- Job: carry a weld scanner's crossbar in its carriage head, so that the carriage can slide along the bar and swivel ±35° about it. One screw locks both.
- Datum: the middle of the head's bore, on its axis. The bore is 36 mm across and 35 mm long; the head's outside radius is 23 mm.
- The bar is 20 ±0.2 mm square and runs along the axis.
- The locking nut is a loose block, 12 mm wide and 22 mm long. Its flat lies 12 mm from the axis and its curved back faces the bore. It must be free to move outward.
- An M5 screw passes radially through the nut at the datum and presses on the bar. Its collar stops the part from leaving outboard; inboard it needs its own stop.
- Bending from the bar: 8 N m. Wet with couplant.
- 400 a year.

The part is a bearing outside and a slide inside, so I turn it from 6061-T6 and broach the square hole. Hard anodising gives the aluminium a wearing surface.

- **Outside:** 35.9 mm across leaves 0.1 mm in the bore. A 46 mm flange, 5 mm thick, stops it inboard and matches the head's outline.
- **Square hole:** 20.5 mm takes the largest bar with 0.3 mm to spare. The corners still have 3.5 mm of wall.
- **Nut pocket:** milled 12.3 mm wide, with its floor 11.7 mm from the axis, so the nut floats and can be jacked against the bore. Its ends run 2.6 mm past the nut's room, so the cutter's corner radii stay clear of the nut.
- **Screw hole:** 5.5 mm, a clearance hole, because the thread must be in the nut alone.

The 8 N m bending becomes a couple of about 229 N over the 35 mm length, which is light for these walls.

The model, in build123d:

```python
"""Sleeve. Along z, flange up; the thumb screw comes from +x."""

from build123d import *

EDGE = 0.5  # chamfer on handled edges
CLEAR = {2: 2.4, 3: 3.4, 4: 4.5, 5: 5.5, 6: 6.6}
CARRIAGE_W = 35
HEAD_R = 23
SLEEVE_D, SLEEVE_FLANGE, SLEEVE_HOLE = 35.9, 5, 20.5  # with room for the hard anodising, and for a bar of 20 ±0.2 (EN 12020-2)
SHOE_W, SHOE_L, SHOE_UNDER, SHOE_PLAY, SHOE_POCKET_R = 12, 22, 12, 0.3, 2.6
SETTER_TIP = (5, 13.5)
UP = (Align.CENTER, Align.CENTER, Align.MIN)
CUT = Mode.SUBTRACT


def face_at(point, normal):
    """A place on a face, with z pointing out of the metal."""
    return Plane(origin=point, z_dir=normal).location


def stepped(start, *steps):
    """Half section of a turned piece: (diameter, length) after (diameter, length) from z = start upward."""
    points, z = [(0, start)], start
    for d, length in steps:
        points += [(d / 2, z), (d / 2, z + length)]
        z += length
    with BuildSketch(Plane.XZ, mode=Mode.PRIVATE) as section:
        Polygon(*points, (0, z), align=None)
    return section.sketch


def rim(builder, d, z):
    """The round edge of that diameter at that height."""
    return [e for e in builder.edges().filter_by(GeomType.CIRCLE) if abs(2 * e.radius - d) < 1e-3 and abs(e.arc_center.Z - z) < 1e-3]


half, d = CARRIAGE_W / 2, SLEEVE_D
with BuildPart() as sleeve:
    revolve(stepped(-half, (d, CARRIAGE_W), (2 * HEAD_R, SLEEVE_FLANGE)), Axis.Z)
    chamfer(rim(sleeve, d, -half) + rim(sleeve, 2 * HEAD_R, half) + rim(sleeve, 2 * HEAD_R, half + SLEEVE_FLANGE), EDGE)
    Box(SLEEVE_HOLE, SLEEVE_HOLE, 2 * CARRIAGE_W, mode=CUT)
    with BuildSketch(Plane.YZ.offset(SHOE_UNDER - SHOE_PLAY)):  # the shoe's pocket
        RectangleRounded(SHOE_W + SHOE_PLAY, SHOE_L + SHOE_PLAY + 2 * SHOE_POCKET_R, SHOE_POCKET_R)
    extrude(amount=HEAD_R, mode=CUT)
    with Locations(face_at((0, 0, 0), (1, 0, 0))):
        Cylinder(CLEAR[SETTER_TIP[0]] / 2, HEAD_R, align=UP, mode=CUT)

result = sleeve.part
```
